We need a guide that crowds parts outward on a track round a vibrating bowl, until only a single row has room. Parts are 10 to 16 mm wide and up to 9 mm high.

Measure from the bowl's axis and seat, with angles anticlockwise, as the parts move. The bowl wall lies between radius 190.5 and 193.5 and can have a slot from 135.5° to 145°. The track outside it leans 7° down toward the wall. At radius 212 its face is 92 mm high at 136° and falls evenly to 83 mm at 207°, where it ends. From 198° on, the track's outer edge is at radius 224, and what overbalances there falls into a pan. Behind the track's end a fence takes over, its face at radius 210.

The bowl shakes at 120 Hz and is wiped with water. Yearly need: 60. Our deburring drum takes pieces up to 300 mm long.

The guide has to move parts about 18 mm outward without stopping them, and leave a ledge for one row.

It is a 2 mm strip of 304 stainless, laser cut and rolled to one radius. Its outer face has a radius of 194 mm, about a centre 19 mm off the bowl's axis. So a plain arc drifts outward by about 4° on average, with no kink to catch a part.

The leading end lies within the thickness of the bowl wall, so parts meet no edge there. At the far end the face stands at radius 212. That leaves 12 mm of ledge: a 16 mm part, with its centre 8 mm out, stays on, and a second row of 10 mm parts, 15 mm out, falls. The fence behind it stands about 2 mm further back, so its end can't catch a part either.

The lower edge follows the track's fall and bank with a 0.1 mm gap for welding. The top is 13 mm above the track, 4 more than the tallest part. At 253 mm long, it fits the deburring drum.

The model, in CadQuery:

```python
"""Selector guide. Comes out of a slot in the band, and crowds the parts outward until only one file stays on the ledge."""

from math import cos, radians, sin, tan
import cadquery as cq

SEAM = 0.1
BAND_H = 177
RING_T = 12
FLOOR_T = 3
FLOOR_Z = RING_T + FLOOR_T
TRACK_R = 165
TRACK_T = 2
TRACK_PITCH = 60
SECTOR = 90
SECTORS = 8
JOINT_STEP = 0.5  # floors and walls step away from the parts at their joints
TRACK_Z = FLOOR_Z - JOINT_STEP - TRACK_T
TRACK_TOP = TRACK_Z + TRACK_T + TRACK_PITCH * SECTOR * SECTORS / 360
CROSS_END = 333
CROSS_DROP = 22.5
TAIL_END = 357
OUTER_R = 269
OUTER_END = 567
OUTER_DROP = 29
BANK, BANK_R = 7, 212  # the outside track leans toward the band, about this radius
GUIDE_FROM, GUIDE_TO, GUIDE_R, GUIDE_CENTRE, GUIDE_H = 490, 565, 192, (-13, -14), 13


def polar(radius, angle):
    return radius * cos(radians(angle)), radius * sin(radians(angle))


def sector(inner, outer, start, end, centre):
    """Part of a ring."""
    middle = (start + end) / 2
    return (
        cq.Workplane("XY", origin=(*centre, 0))
        .moveTo(*polar(inner, start))
        .lineTo(*polar(outer, start))
        .threePointArc(polar(outer, middle), polar(outer, end))
        .lineTo(*polar(inner, end))
        .threePointArc(polar(inner, middle), polar(inner, start))
        .close()
    )


def spiral(start, end, section):
    """Sections for a loft round the bowl's axis; section(angle) gives the corners as (radius, height)."""
    steps = max(round((end - start) / 4), 3)
    angles = [start + (end - start) * k / steps for k in range(steps + 1)]
    return [
        cq.Wire.makePolygon([cq.Vector(*polar(r, angle), z) for r, z in section(angle)], close=True)
        for angle in angles
    ]


def strip(inner, outer, low, high):
    return [(inner, low), (outer, low), (outer, high), (inner, high)]


def blend(angle, start, end):
    """Goes smoothly from 0 at start to 1 at end."""
    share = min(max((angle - start) / (end - start), 0), 1)
    return share * share * (3 - 2 * share)


def outer_z(angle, radius):
    """The outside track falls evenly, and takes on its bank between CROSS_END and TAIL_END."""
    fall = OUTER_DROP * (angle - CROSS_END) / (OUTER_END - CROSS_END)
    return TRACK_TOP - CROSS_DROP - fall + (radius - BANK_R) * tan(radians(BANK)) * blend(angle, CROSS_END, TAIL_END)


layer = cq.Solid.makeLoft(
    spiral(
        GUIDE_FROM,
        OUTER_END + 2,
        lambda a: [(r, outer_z(a, r) + z) for r, z in strip(TRACK_R, OUTER_R, SEAM, GUIDE_H)],
    )
)

result = (
    sector(GUIDE_R, GUIDE_R + TRACK_T, GUIDE_FROM, GUIDE_TO, GUIDE_CENTRE)
    .extrude(BAND_H)
    .intersect(cq.Workplane(obj=layer))
)
```
